- Sits on a lift screw's 12 mm journal and passes the lock nut's clamping force to the bearing's inner ring.
- Datum: the bearing's lower face, on the screw's axis.
- Inner ring: 12 mm bore, 17.1 mm outside. The outer ring stands still.
- A fixed retaining plate lies 0 to 3 mm below the datum, with a 23 mm hole. Its screw heads reach 5.2 mm below the datum.
- The lock nut is M12x1, 18 mm across flats, and must be reachable with a spanner below those heads.
- Load: the nut's clamping force, about 3 kN. Turns at up to 1,200 rpm.
- Quantity: 100 a year.

The length comes from the screw heads: they end at 5.2 mm, so a 6 mm spacer puts the nut 0.8 mm below them and the spanner swings free.

The outside is 17 mm, just under the inner ring, so nothing rubs on the outer ring, and it runs 3 mm clear inside the plate's hole. The bore is 12.1 mm, which slides over the journal and lets the end faces do the locating.

Those faces are what matters. If they aren't parallel, the nut bends the screw at its bearing. The piece is turned, bored and parted off, then the second face is turned parallel to the first. With 0.3 mm chamfers the end face still has 85 mm², so 3 kN makes about 35 MPa. Free-cutting steel is ample.

The model, in FreeCAD:

```python
"""Bearing spacer. Lies between the bearing's inner ring and the lock nut.

z = 0 is the nut's end; the datum, the bearing's lower face, is at z = 6.
"""

import FreeCAD as App
import Part
from FreeCAD import Vector

B_7001_BORE = 12
SPACER_H = 6


def turn(profile):
    """Revolves a profile of radii and heights about z."""
    points = [Vector(r, 0, z) for r, z in profile]
    face = Part.Face(Part.makePolygon(points + points[:1]))
    return face.revolve(Vector(0, 0, 0), Vector(0, 0, 1), 360)


bore, outside, c = B_7001_BORE / 2 + 0.05, 17 / 2, 0.3
spacer = turn([(bore + c, 0), (outside - c, 0), (outside, c), (outside, SPACER_H - c), (outside - c, SPACER_H), (bore + c, SPACER_H),
               (bore, SPACER_H - c), (bore, c)])

result = spacer
Part.show(result)
```
